Along each side of a mower runs a guard rail of 25 mm steel tube, held at its ends 425 mm either way from the middle. At the middle a support is needed between the rail and a flat, upright bracket face 50 mm wide; the rail's axis is level, parallel to that face and 87 mm from it. The bracket is folded from 5 mm steel: its face is flat from 22 mm to 2 mm below the height of the rail's axis, then bends back on a 10 mm radius to a top 8 mm above the axis. People will step on the rail, so take 1 kN downward at this point with no help from the ends. It is outdoors all year, and two per machine make 400 a year.

The load is a person's weight on a short cantilever: 1 kN × 87 mm = 87 N m at the bracket, and 77 N m where the tube starts, on a foot 10 mm thick. A 22 mm tube with a 2 mm wall has a section modulus of 577 mm³, so it sees 133 MPa. S235 holds that without counting on the rail's ends.

Tube also suits the joint. At 22 mm it is narrower than the 25 mm rail, so its end can be coped to the rail's curve and welded round. The other end is sawn square and welded to a foot, a plate 10 mm thick, 40 mm wide and 40 mm high. Without the foot, only the lowest 9 of the tube's 22 mm would meet the bracket's flat, where a weld would see several times what S235 holds, and the tube's top, which the load pulls, would stand 3 mm above the bracket with nothing to weld to. The foot stands upright on the bracket's face, from its lower edge up, with 5 mm to spare on each side for the weld, and is welded along both sides and in the groove over the bend behind it. The foot's upper half stands clear of the flat, but with a section modulus of 667 mm³ it sees at most 130 MPa. The tube's weld goes all round: with a 2 mm throat it has about 760 mm³ and sees 101 MPa. That weld and the foot's are the ones to test. As both ends of the tube are welded shut, a 4 mm hole in its underside lets the gas out.

The bracket is too weak by itself: 50 mm wide and 5 mm thick, it has a section modulus of 208 mm³. Where its top meets the bend, 10 mm behind the face, the load makes 97 N m, so it sees 466 MPa there. Its designer is asked for two upright ribs, 6 mm thick, 10 mm high and 28 mm apart, which leaves room for a socket on its bolt. They run along the bracket's top from its rear edge, follow the bend down to the foot's back, and are welded to the bracket and the foot. With them the bracket has 604 mm³ and sees 161 MPa. They also hold the foot's top: 87 N m over the 15 mm from the start of the bend to the ribs' middle is a pull of 5.8 kN, or 48 MPa in the ribs. The stay mustn't be fitted to a bracket without them.

The piece is 79 mm long at its tips, of which the foot takes 10 mm and the tube 69 mm, and the cope is 4.5 mm deep at its middle. The tips stop about 2 mm short of the rail's flanks, a gap that the weld fills. The tube needs only a saw, a coping cut and a drill, and the foot is sawn from 40 × 10 mm flat bar.

The model, in CadQuery:

```python
"""Rail stay. x runs from the bracket's face to the rail, whose level axis lies along z here; y runs up."""

import cadquery as cq

FLANGE_X = 321
TUBE_D = 25
TUBE_WALL = 2
TIE_D = 22
RAIL_X = 418
BRACKET_T = 5
FOOT_T, FOOT_W = 10, 40
FOOT_Y = (-22, 18)  # from the bracket's lower edge to 10 above its top
VENT_X = 60  # near the rail, where the load bends the tube little

RAIL_REACH = RAIL_X - FLANGE_X - 2 * BRACKET_T


def make_rail_stay():
    tube = cq.Workplane("YZ").circle(TIE_D / 2).extrude(RAIL_REACH - 8)
    foot = (
        cq.Workplane("XY")
        .box(FOOT_T, FOOT_Y[1] - FOOT_Y[0], FOOT_W, centered=False)
        .translate((0, FOOT_Y[0], -FOOT_W / 2))
    )  # foot, welded to the tube's square end
    bore = cq.Workplane("YZ", origin=(FOOT_T, 0, 0)).circle(TIE_D / 2 - TUBE_WALL).extrude(RAIL_REACH)
    rail = cq.Workplane("XY", origin=(RAIL_REACH, 0, 0)).circle(TUBE_D / 2).extrude(TIE_D, both=True)
    vent = cq.Workplane("XZ", origin=(VENT_X, 0, 0)).circle(4 / 2).extrude(TIE_D)  # vent
    return tube.union(foot).cut(bore).cut(rail).cut(vent)


result = make_rail_stay()
```
